- Middle piece of a robot's forearm; it rolls with the wrist. Datum: centre of its rear face.
- Rear: a shaft flange of 190 diameter with a 129.95 spigot, 5 long. Twelve M10 screws on a 164 circle, the first 15 degrees off, reach 18 into this part.
- Front, 417.5 ahead: the next piece has a spigot of 169.85, 5 long, and twelve M10 threads at 106 radius, in four groups of three, 13 degrees apart, about the diagonals. Their screws come from this part's side. An 8 mm dowel at 101 radius, at the top, clocks the joint.
- Left side, 20 ahead of the datum, at mid-height: a seat for a 6 mm calibration pin. The housing behind has one too, and the forearm's roll is at its zero when the gauge fits both.
- Bending up to 12 kN m in any direction, torsion up to 2.4 kN m.
- Motor cables run through the middle. A fitter must reach them by hand without opening either joint.
- Dusty hall; 1,200 a year.

A hollow ductile iron casting gives stiffness, room for cables and both flanges in one piece.

The tube is about 195 mm across with walls near 12.5 mm. Toward the front it narrows to 182 mm, so that screw heads at 106 mm radius find room behind the flange. That flange is 238 mm across and 28 mm thick. Its back is machined flat, because no tool could sink a seat for each head there.

At the rear the wall thickens inward to a 110 mm opening, which gives the M10 threads solid iron. Bores of 130 and 170 mm, 6 mm deep, take the spigots.

A window in the side, 154 x 78 mm, lets fingers in; a small plate with three M5 screws closes it. It is the weakest section. Without counting its raised rim the modulus is about 190 cm³, so 12 kN m gives 63 MPa, low for this iron.

CAD program (CadQuery, mm):

```python
"""Arm tube."""

import math
import cadquery as cq

FOREARM = 1392.5
STOCK = 3  # on cast faces that are machined
LEAD_IN = 0.8
DRILL_POINT = 140
PITCH = {3: 0.5, 4: 0.7, 5: 0.8, 6: 1, 8: 1.25, 10: 1.5, 12: 1.75, 14: 1.5, 16: 2, 20: 1.5, 24: 3}  # M14 and M20 are fine threads, the others coarse
TAP_DRILL = {3: 2.5, 4: 3.3, 5: 4.2, 6: 5, 8: 6.8, 10: 8.5, 12: 10.2, 14: 12.5, 16: 14, 20: 18.5, 24: 21}
REAM_DRILL = {6: 5.9, 8: 7.8, 12: 11.8, 20: 19.5}
CLEARANCE = {3: 3.4, 4: 4.5, 5: 5.5, 6: 6.6, 8: 9, 10: 11, 12: 13.5, 16: 17.5}
CENTRE = [(0, 0)]


def right(y, x=0, z=0): return cq.Plane((x, y, z), (1, 0, 0), (0, -1, 0))


def left(y, x=0, z=0): return cq.Plane((x, y, z), (1, 0, 0), (0, 1, 0))


def ahead(x, y=0, z=0): return cq.Plane((x, y, z), (0, 1, 0), (1, 0, 0))


def behind(x, y=0, z=0): return cq.Plane((x, y, z), (0, 1, 0), (-1, 0, 0))


def polar(r, angle, about=(0, 0)):
    return about[0] + r * math.cos(math.radians(angle)), about[1] + r * math.sin(math.radians(angle))


def heading(a, b):
    return math.degrees(math.atan2(b[1] - a[1], b[0] - a[0]))


def ring(d, count, first=0):
    return [polar(d / 2, first + 360 * k / count) for k in range(count)]


def grown(circles, by):
    return [(u, v, r + by) for u, v, r in circles]


def outline(work, circles):
    """Draws a belt that is laid anticlockwise round circles of (u, v, radius)."""
    pairs = list(zip(circles, circles[1:] + circles[:1]))
    normals = [heading(a, b) - math.degrees(math.acos((a[2] - b[2]) / math.dist(a[:2], b[:2]))) for a, b in pairs]
    work = work.moveTo(*polar(circles[0][2], normals[-1], circles[0]))
    for (a, b), before, after in zip(pairs, normals[-1:] + normals, normals):
        sweep = (after - before) % 360
        work = work.threePointArc(polar(a[2], before + sweep / 2, a), polar(a[2], after, a))
        work = work.lineTo(*polar(b[2], after, b))
    return work.close()


def turned(section):
    """Revolves a half section of (r, x) or (r, x, corner radius) about the arm's axis."""
    points = [(p[1], p[0]) for p in section]
    half = cq.Sketch().polygon(points + points[:1])
    for r, x, *radius in section:
        if radius:
            half = half.vertices(cq.selectors.NearestToPointSelector((x, r, 0))).fillet(radius[0]).reset()
    return cq.Workplane("XY").placeSketch(half).revolve(360, (0, 0, 0), (1, 0, 0))


def drilled(plane, spots, d, depth, drill=None, full=None):
    """Holes from a plane down; drill and full are the diameter and full depth of the drilled hole."""
    drill, full = drill or d, full or depth
    point = drill / 2 / math.tan(math.radians(DRILL_POINT / 2))
    steps = dict.fromkeys([(0, 0), (d / 2, 0), (d / 2, depth), (drill / 2, depth), (drill / 2, full), (0, full + point)])
    hole = cq.Workplane("XZ").polyline([(r, -z) for r, z in steps]).close().revolve(360, (0, 0, 0), (0, 1, 0)).val()
    return cq.Workplane(plane).pushPoints(spots).eachpoint(lambda loc: hole.moved(loc), True)


def tapped(plane, spots, d, length, grip):
    """Tapped holes for cap screws."""
    depth = math.ceil(length - grip + 1.5 * PITCH[d])
    return drilled(plane, spots, d, depth, TAP_DRILL[d], depth + 3.5 * PITCH[d])


def reamed(plane, spots, d, depth):
    return drilled(plane, spots, d, depth, REAM_DRILL[d], depth + 2)


DOWEL = (8, 20)
TUBE_X = 245
TUBE_PILOT = 130
TUBE_BOLTS = ring(164, 12, 15)
EXTENDER, WRIST_LONG, FLANGE_PILOT = 250, 480, 170
TUBE_LONG = FOREARM - WRIST_LONG - EXTENDER - TUBE_X
EXTENDER_BOLTS = [polar(106, 90 * k + 45 + 13 * i) for k in range(4) for i in (-1, 0, 1)]
EXTENDER_GRIP = 28
FLANGE_DOWEL = [(0, 101)]
HATCH_AT, HATCH_PLAN = right(-99, 160), [(-78, 0, 20), (-20, -8, 48), (42, -8, 48), (42, 8, 48), (-20, 8, 48)]
HATCH_BOLTS = [(-88, 0), (72, -30), (72, 30)]


def arm_tube_casting():
    flange, front = TUBE_LONG - EXTENDER_GRIP - STOCK, TUBE_LONG + STOCK
    body = turned([(0, -STOCK), (96, -STOCK), (98, 268, 20), (91, 290, 20), (91, flange, 5), (119, flange, 2), (119, front), (0, front)])

    # hatch pad
    pad = outline(cq.Workplane(HATCH_AT).workplane(offset=-45), grown(HATCH_PLAN, 12))
    pad = outline(pad.workplane(offset=42), grown(HATCH_PLAN, 6))
    pad = outline(pad.workplane(offset=3), grown(HATCH_PLAN, 3))
    body = body.union(pad.loft(ruled=True))

    # side boss and its recess
    boss = cq.Workplane(right(-75, 328)).slot2D(54, 34).extrude(21).faces("<Y").edges().fillet(3)
    recess = cq.Workplane(right(-92, 328)).slot2D(34, 14).extrude(6).faces(">Y").edges().fillet(2)
    body = body.union(boss).cut(recess)

    # core and hatch opening
    core = turned([(0, -10), (55, -10), (55, 32, 6), (84, 40, 8), (85, 262, 20), (78, 288, 20), (78, front), (0, front)])
    opening = outline(cq.Workplane(HATCH_AT).workplane(offset=-50), grown(HATCH_PLAN, -17)).extrude(60)
    return body.cut(core).cut(opening)


casting = arm_tube_casting()

# rear face and pilot
rear = turned([
    (0, -STOCK), (100, -STOCK), (100, 0),
    (TUBE_PILOT / 2 + LEAD_IN, 0), (TUBE_PILOT / 2, LEAD_IN), (TUBE_PILOT / 2, 6), (0, 6),
])

# front face and pilot
front = turned([
    (0, TUBE_LONG + STOCK), (122, TUBE_LONG + STOCK), (122, TUBE_LONG),
    (FLANGE_PILOT / 2 + LEAD_IN, TUBE_LONG), (FLANGE_PILOT / 2, TUBE_LONG - LEAD_IN),
    (FLANGE_PILOT / 2, TUBE_LONG - 6), (0, TUBE_LONG - 6),
])

# flange back, turned down to a neck
back = TUBE_LONG - EXTENDER_GRIP
flange_back = turned([(96.5, back - STOCK), (122, back - STOCK), (122, back), (96.5, back)])

result = (
    casting
    .cut(rear)
    .cut(front)
    .cut(flange_back)
    # shaft screws
    .cut(tapped(behind(0), TUBE_BOLTS, 10, 40, 22))
    # flange screws, drilled from the joint face
    .cut(drilled(ahead(TUBE_LONG), EXTENDER_BOLTS, CLEARANCE[10], EXTENDER_GRIP + 0.5))
    # gauge seat: the reamed seat of a calibration pin
    .cut(reamed(left(97, 20), CENTRE, 6, 8))
    # dowel
    .cut(reamed(ahead(TUBE_LONG), FLANGE_DOWEL, DOWEL[0], DOWEL[1] / 2 + 1))
    # hatch screws
    .cut(tapped(HATCH_AT, HATCH_BOLTS, 5, 12, 3))
)
```
